An air slide must stop at an adjustable point, and this block holds the M10 × 1.25 stop screw that a steel lug runs against. The screw's axis lies in line with the piston rod, 30 mm above the base. The base offers two M8 threads, 32 mm apart across that axis and 14.5 mm from its end. Lengthways there are 46 mm between the end of the base and the lug's face at full stroke, and the screw's 6.4 mm head and a 5 mm lock nut must fit in there too. The rails leave 81 mm across. The cylinder holds the lug on the stop with 483 N after its cushion has slowed the slide. Yearly need: 600.

The block has to hold a screw in line with a 483 N push, 30 mm above its foot. That tips it with 483 × 0.03 = 14.5 N m.

I saw it from 6061 bar, mill the foot square and anodise it: 25 mm along the push, 50 mm across, 40 mm high. The two M8 screws pass down through the full height, 16 mm to each side of the stop screw. The block tips about its rear edge, 12.5 mm from them, so they share 14.5 / 0.0125 = 1,160 N, which is little for M8.

The M10 × 1.25 thread runs through all 25 mm. That gives the stop screw a long hold in aluminium and leaves it room to be screwed in or out. The block stands 2 mm inside the base's end, so 19 mm of the 46 remain in front of it for head, nut and adjustment.

The part in OpenSCAD (millimetres):

```openscad
// Stop block. Its bolt meets the lug steel on steel, in line with the rod,
// after the cylinder's air cushion has slowed the slide.

$fn = 96;

STOP_T = 25;
STOP_W = 50;
STOP_H = 40;
ROD_H = 30;
CLEAR = 9;  // M8
STOP_AT = [for (side = [-1, 1]) [0, side * 16]];

eps = 0.01;

module block() {
    difference() {
        translate([-STOP_T / 2, -STOP_W / 2, 0])
            cube([STOP_T, STOP_W, STOP_H]);

        for (p = STOP_AT)
            translate([p[0], p[1], -eps])
                cylinder(d = CLEAR, h = STOP_H + 2 * eps);

        translate([0, 0, ROD_H])
            rotate([0, 90, 0])
                cylinder(d = 10, h = STOP_T + 2 * eps, center = true);  // M10 x 1.25
    }
}

block();
```
